A bearing carrier for two short parallel shafts in a robot's wrist. Each has a bevel gear at its inner end and an overhung belt pulley outside.

- Datum: rear shaft's axis; heights from the wrist's centreline, which both shafts cross at right angles. Front shaft 76 mm ahead.
- Bevel gears: backs at height 53 mm, in oil.
- Bearings per shaft: 20 × 42 × 12 at the gear, 20 × 52 × 15 at the pulley side, then a 20 × 52 × 7 seal. The belts run dry.
- Nearest pulley starts at height 152 mm.
- Seat: iron wall with a milled pad at height 141 mm, 24 to 102 mm ahead and 104 mm wide; the wall round it lies 2 mm lower. A milled oval opening goes right through, 74.04 mm wide round both axes, 14 mm long in the pad and 12 mm beyond it. Four M6 threads 34 and 92 mm ahead, ±45 mm.
- Belt pull: up to 974 N rated, three times that at peak, at height 192 mm.
- Needed: 600 per year.

Both gears must mesh true, so all four bearing seats belong in one piece that is bored in few settings. I mill it from 6061-T6, which cuts fast and is strong enough. 974 N at height 192 mm puts 974 × 133 / 74.5 = 1.74 kN on the outer bearing.

The body is an oval of 37 mm radius round each axis, from height 53 to 149 mm. It leaves 11 mm of wall round the 52 mm bores and 24 mm between them. It fits the wall's opening with 0.04 mm of play, which locates both shafts without dowels. The flange covers that play only at the pad, so flange sealant must fill it all round the body, or oil reaches the belts.

The 42 mm seats are 12 mm deep. The 52 mm seats are 23 mm deep, for the bearing and 8 mm of room for the seal that parts oil from belts. A 36 mm bore between them leaves a shoulder for every outer ring.

An 8 mm flange rests on the wall's pad and takes the four screws. It ends at height 149 mm, 3 mm short of the first pulley.

The part in build123d (millimetres):

```python
"""Gear block. The origin is the wrist's centre: the rear shaft's axis is at x = -280, x points ahead, and z is the height."""

import math
from collections import namedtuple
from build123d import *

STOCK = 3  # only feeds Seat's default height, which no seat here uses


def facing(origin, axis, across=None):
    """A plane at origin whose normal is axis."""
    return Plane(origin, x_dir=across or ((0, 1, 0) if abs(axis[0]) > 0.9 else (1, 0, 0)), z_dir=axis)


def polar(radius, angle, centre=(0, 0)):
    return centre[0] + radius * math.cos(math.radians(angle)), centre[1] + radius * math.sin(math.radians(angle))


def box(u0, u1, v0, v1, *radius):
    """The corners of a rectangle."""
    return [(u0, v0, *radius), (u1, v0, *radius), (u1, v1, *radius), (u0, v1, *radius)]


def oval(u0, r0, u1, r1):
    """The corners of the band round two circles on the u axis."""
    touch = 90 + math.degrees(math.asin((r1 - r0) / (u1 - u0)))
    ends = ((u1, r1, 0, touch / 2), (u0, r0, 180, 90 - touch / 2))
    return [(*polar(r / math.cos(math.radians(half)), way + side * half, (u, 0)), r) for u, r, way, half in ends for side in (-1, 1)]


Z = (0, 0, 1)
DOWN = (0, 0, -1)
PITCH = {3: 0.5, 4: 0.7, 6: 1, 8: 1.25, 10: 1.5, 12: 1.75, 14: 2, 16: 2, 24: 3}
CLEARANCE = {3: 3.4, 4: 4.5, 6: 6.6, 8: 9, 10: 11, 12: 13.5, 14: 15.5, 16: 17.5, 24: 25}
Hole = namedtuple("Hole", "on d depth thread flat reamed", defaults=(0, False, False))  # on: its mouth, facing out; thread: depth tapped
Bolts = namedtuple("Bolts", "on spots size length grip")  # on: the face under the heads
Seat = namedtuple("Seat", "on radius bore depth height", defaults=(0, 0, STOCK + 1))  # a machined face with a chamfered bore


def spot(on, u=0, v=0, height=0):
    return Plane(on.from_local_coords((u, v, height)), x_dir=on.x_dir, z_dir=on.z_dir)


def clear(bolts):
    return [Hole(spot(bolts.on, *s), CLEARANCE[bolts.size], bolts.grip + 1) for s in bolts.spots]


def reaming(hole):
    return 0 if not hole.reamed else 0.2 if hole.d <= 13 else 0.5


def level(z):
    return Plane.XY.offset(z)


CASE_FLOOR = 141
BEVEL_BACK = 53
APEX = {"A5": -280, "A6": -204}
BLOCK_R, BLOCK_IN, BLOCK_OUT = 37, BEVEL_BACK, CASE_FLOOR + 8
BLOCK_TOP = [(-318, -38, 38), (-272, -38, 14), (-256, -52, 8), (-166, -52, 20), (-166, 52, 20), (-256, 52, 8), (-272, 38, 14), (-318, 38, 38)]
BLOCK_BOLTS = Bolts(level(BLOCK_OUT), [(u, v) for u in (-246, -188) for v in (-45, 45)], 6, 16, 8)
BEARINGS = {"6004": (20, 42, 12), "6304": (20, 52, 15), "6007": (35, 62, 14), "6307": (35, 80, 21), "6009": (45, 75, 16), "6010": (50, 80, 16),
    "6016": (80, 125, 22), "NKI35": (35, 50, 20), "SL04 5010": (50, 80, 40)}
SEAL_ROOM = 8  # for the seals, outside the 52 mm bearings


def outline(corners):
    """A closed wire through corners (u, v), or (u, v, radius) where they are rounded."""
    points, runs = [Vector(*c[:2]) for c in corners], []
    for k, (corner, p) in enumerate(zip(corners, points)):
        if len(corner) < 3:
            runs.append([p])
            continue
        a, b = (points[k - 1] - p).normalized(), (points[(k + 1) % len(points)] - p).normalized()
        half = math.acos(a.dot(b)) / 2
        leg, sag = corner[2] / math.tan(half), corner[2] / math.sin(half) - corner[2]
        runs.append([p + a * leg, p + (a + b).normalized() * sag, p + b * leg])
    edges = []
    for run, after in zip(runs, runs[1:] + runs[:1]):
        if len(run) == 3:
            edges.append(Edge.make_three_point_arc(*run))
        if (after[0] - run[-1]).length > 1e-6:
            edges.append(Edge.make_line(run[-1], after[0]))
    return Wire(edges)


def slab(corners, low, high, on=Plane.XY, mode=Mode.ADD):
    """Extrudes an outline from low to high along the plane's normal."""
    return extrude(on.offset(low) * Face(outline(corners)), high - low, dir=on.z_dir, mode=mode)


def turned(profile, on=Plane.XY, mode=Mode.ADD):
    """Revolves a profile (radius, height) about the plane's normal."""
    return revolve(on * (Plane.XZ * Face(outline(profile))), Axis(on.origin, on.z_dir), mode=mode)


def post(on, radius, low, high, mode=Mode.ADD):
    return turned(box(0, radius, low, high), on, mode)


def machined(*seats, chamfer=1):
    for s in seats:
        r = s.bore / 2
        mouth = [(r + chamfer, 0), (r, -chamfer)] if chamfer else [(r, 0)]
        turned([(0, s.height), (s.radius, s.height), (s.radius, 0), *([*mouth, (r, -s.depth), (0, -s.depth)] if r else [(0, 0)])], s.on, Mode.SUBTRACT)


def drilled(holes):
    tools = []
    for h in holes:
        r = (h.d - PITCH[h.d] if h.thread else h.d - reaming(h)) / 2
        mouth = [(h.d / 2, 0.5), *([(h.d / 2, -h.thread), (r, -h.thread)] if h.thread else [(h.d / 2, -h.depth)] if h.reamed else [])]
        profile = [(0, 0.5), *mouth, (r, -h.depth), (0, -h.depth - (0 if h.flat else 0.6 * r))]
        tools.append(h.on * Solid.revolve(Plane.XZ * Face(outline(profile)), 360, Axis.Z))
    add(tools, mode=Mode.SUBTRACT)


def block_outline(more=0):
    return oval(APEX["A5"], BLOCK_R + more, APEX["A6"], BLOCK_R + more)


BLOCK_SEATS = {way: [Seat(facing((x, 0, z), way), outside / 2 + 2, outside, width + more, 1) for x in APEX.values()]
               for way, z, (_, outside, width), more in ((Z, BLOCK_OUT, BEARINGS["6304"], SEAL_ROOM), (DOWN, BLOCK_IN, BEARINGS["6004"], 0))}
BLOCK_BORE = 36

with BuildPart() as block:
    slab(block_outline(), BLOCK_IN, BLOCK_OUT)
    slab(BLOCK_TOP, CASE_FLOOR, BLOCK_OUT)
    for seat in BLOCK_SEATS[Z]:
        post(seat.on, BLOCK_BORE / 2, -BLOCK_OUT, 0, Mode.SUBTRACT)
    machined(*BLOCK_SEATS[Z], *BLOCK_SEATS[DOWN])
    drilled(clear(BLOCK_BOLTS))

result = block.part
```
